A robot's swing ends against a steel post. Its body, 84 long, 39.6 wide and 39.7 high, slides in a trough 382 x 40 x 40 mm. We need the part that keeps body, buffers and crush sleeves down in that trough.

Datum: centre of the trough's mouth, on a pad 424 x 82 mm, x along the trough. The post rises from the middle of the body, 40 x 28 mm, to 36 mm above the pad. It slides 53 mm each way. In a crash it goes on by 8 mm of buffer and 55 mm of folding sleeve. The blow of 108 kN lands about 48 mm above the sleeve's line, so the body tips and one end lifts with 108 x 48 / 84 = 62 kN.

M10 threads wait at x ±20, ±60, ±100 and ±155, y ±30.5. The robot's dog passes 19 mm above the pad. Indoors, dusty; 400 a year.

This is a flat lid with a slot for the post, so I cut it by laser from 10 mm S960QL and paint it. The plate is 412 x 90 mm and covers the trough's full length.

In a crash the post's far edge reaches 20 + 53 + 8 + 55 = 136 mm from the middle. The slot is 294 mm long, which leaves 11 mm beyond that at each end. It is 29 mm wide, 1 mm more than the post, so 5.5 mm of plate laps over the trough on each side to hold the body down.

Each side of the slot takes 31 kN, about 17 mm from the middle. The plate levers on the pad's edge, at 41 mm, so the screws at 30.5 mm pull 31 x 24 / 10.5 = 71 kN a side. Midway between two screws that is about 35 kN each. But while the sleeve folds, the lifting end goes from x = 19 to 74 mm and passes right beside the screws at 20 and 60. There one screw a side can take nearly all 71 kN, and an M10 button head breaks at about 57 kN even in class 12.9. So the screws are M12 x 30 in class 12.9, whose button heads break at about 82 kN, and the plate's holes are 13.5 mm. I ask the pad's designer to tap its sixteen threads M12 instead of M10, 23 mm deep, in the same places.

The plate needs a strong steel. The 31 kN acts 13.5 mm inside the screws and bends it with about 420 N m. Over 40 mm of plate, the screws' pitch, less a 13.5 mm hole, that is 950 MPa, and S235 yields at 235, a quarter of that. So the steel is S960QL, which yields at 960 and folds only at half as much again.

Height is short. With 10 mm of plate and the M12's 6.6 mm button heads, the dog still passes with 2.4 mm to spare.

The model, in CadQuery:

```python
"""Stop keeper."""

import cadquery as cq

CLEAR = {3: 3.4, 4: 4.5, 5: 5.5, 6: 6.6, 8: 9, 10: 11, 12: 13.5, 16: 17.5, 20: 24}
STOP_PAD_L = 82
STOP_L = 84
STOP_SLIDE = 53
STOP_BUFFER_T = 8
CRUSH_LEN = 88
TROUGH_L = STOP_L + 2 * (STOP_SLIDE + STOP_BUFFER_T + CRUSH_LEN)
POST_L = 40
POST_W = 28
KEEPER_T = 10  # in S960QL, as a crash bends it to 950 MPa
KEEPER_BOLTS = [(side * x, y) for side in (-1, 1) for x in (20, 60, 100, 155) for y in (-30.5, 30.5)]


def block(w, h, height, r):
    """A rectangle with rounded corners, extruded from the XY plane."""
    return cq.Workplane("XY").rect(w, h).extrude(height).edges("|Z").fillet(r)


keeper = (
    block(TROUGH_L + 30, STOP_PAD_L + 8, KEEPER_T, 8)
    .cut(block(POST_L + 2 * (STOP_SLIDE + STOP_BUFFER_T) + 1.5 * CRUSH_LEN, POST_W + 1, KEEPER_T, 6))
    .copyWorkplane(cq.Workplane("XY", origin=(0, 0, KEEPER_T)))
    .pushPoints(KEEPER_BOLTS)
    .hole(CLEAR[12], KEEPER_T)  # M12 button screws, class 12.9
)

result = keeper
```
